A gearmotor swings the climbing flippers of a tracked robot through one spur stage. Please design the pinion.

The datum is the motor's front face. The motor's shaft is 12 mm in diameter and 24 mm long, with two flats 9 mm apart from 1.6 mm onward. It should carry torque only, so the pinion runs in two 15 x 24 x 5 bearings of its own, at 2 to 7 and 22.8 to 27.8. Their inner rings are 17.9 mm across.

The mating gear has 48 teeth of module 1.5 and a 20 degree pressure angle. It is case-hardened, lies at 8 to 18, and its axis is 51 mm away. An overload clutch behind it limits the pinion to 16.7 N m, which can come as a shock in either direction. The drive sits inside a closed hull. Yearly need: 150.

The 51 mm centre distance leaves 20 teeth for the pinion. At 16.7 N m they carry 16.7 / 0.015 = 1,110 N on a 10 mm face, again and again as the clutch slips. I therefore use 16MnCr5, hobbed and case-hardened to match the gear. The teeth run 0.4 to 0.5 mm past the gear at each side.

Both journals are ground after hardening to a light press in their bearings. Shoulders of 17.8 mm bear on the inner rings only.

The bore is a broached double flat, 12.15 by 9.1 mm, right through. The motor's flats engage over 22 mm, and with pressure rising from the middle to the edges they peak at 72 MPa. A 12 mm shaft inside a 15 mm journal leaves only 1.4 mm of wall at the round sides, so the socket must be broached on centre.

CAD program (CadQuery, mm):

```python
"""Flipper pinion. Case-hardened. When the clutch slips it carries 16.7 N m: 72 MPa on the flats of its bore.
z counts from the robot's centre plane; the motor's front face lies at z = 53, and its shaft points to +z."""

import math
import cadquery as cq

EDGE = 0.4  # lead-in on turned ends and shoulders
TIGHT = 0.01  # press of a bearing on its shaft and in its seat
SPUR_M = 1.5
PINION_Z = 20
SPUR_LASH = 0.08
GEAR_FACE = (61, 71)
PINION_BEARINGS = (55, 75.8)
MOUNT_FLANGE = 60
FLIPPER_DRIVE = (12, 9)  # the flipper motor's shaft: diameter, and size across its flats


def tip_d(module, teeth):
    return module * (teeth + 2)


def polar(r, angle):
    return r * math.cos(math.radians(angle)), r * math.sin(math.radians(angle))


def cylinder(d, start, end):
    return cq.Workplane("XY").workplane(offset=start).circle(d / 2).extrude(end - start)


def involute(module, teeth, lash):
    """Teeth of 20 degrees, one of them on +x."""
    pitch_r = module * teeth / 2
    base, tip, root = pitch_r * math.cos(math.radians(20)), pitch_r + module + 0.05, pitch_r - 1.25 * module

    def inv(r):
        a = math.acos(min(base / r, 1))
        return math.tan(a) - a

    def half(r):
        return math.degrees((math.pi * module / 2 - lash) / (2 * pitch_r) + inv(pitch_r) - inv(r))

    foot = root + 0.3 * module
    radii = [foot + (tip - foot) * k / 4 for k in range(5)]
    toe = half(foot) + math.degrees(0.2 * module / root)
    flank = [(root, toe)] + [(r, half(r)) for r in radii]
    tooth = [(r, -a) for r, a in flank] + flank[::-1]
    return [polar(r, a + k * 360 / teeth) for k in range(teeth) for r, a in tooth]


FLIPPER_SOCKET = (FLIPPER_DRIVE[0] + 0.15, FLIPPER_DRIVE[1] + 0.1)

bottom, top = PINION_BEARINGS[0], PINION_BEARINGS[1] + 5
gear_start, gear_end = GEAR_FACE[0] - 0.4, GEAR_FACE[1] + 0.5

journals = cylinder(15 + TIGHT, bottom, top).faces("<Z or >Z").edges().chamfer(EDGE)
shoulders = cylinder(17.8, MOUNT_FLANGE, PINION_BEARINGS[1]).faces(">Z").edges().chamfer(EDGE)

teeth = (
    cq.Workplane("XY")
    .workplane(offset=gear_start)
    .polyline(involute(SPUR_M, PINION_Z, SPUR_LASH))
    .close()
    .extrude(gear_end - gear_start)
)
gear = (
    cylinder(tip_d(SPUR_M, PINION_Z), gear_start, gear_end)
    .faces("<Z or >Z")
    .edges()
    .chamfer(EDGE)
    .intersect(teeth)
)

socket = cylinder(FLIPPER_SOCKET[0], bottom, top).intersect(
    cq.Workplane("XY")
    .workplane(offset=bottom)
    .rect(2 * FLIPPER_SOCKET[0], FLIPPER_SOCKET[1])
    .extrude(top - bottom)
)

pinion = journals.union(shoulders).union(gear).cut(socket)

result = pinion
```
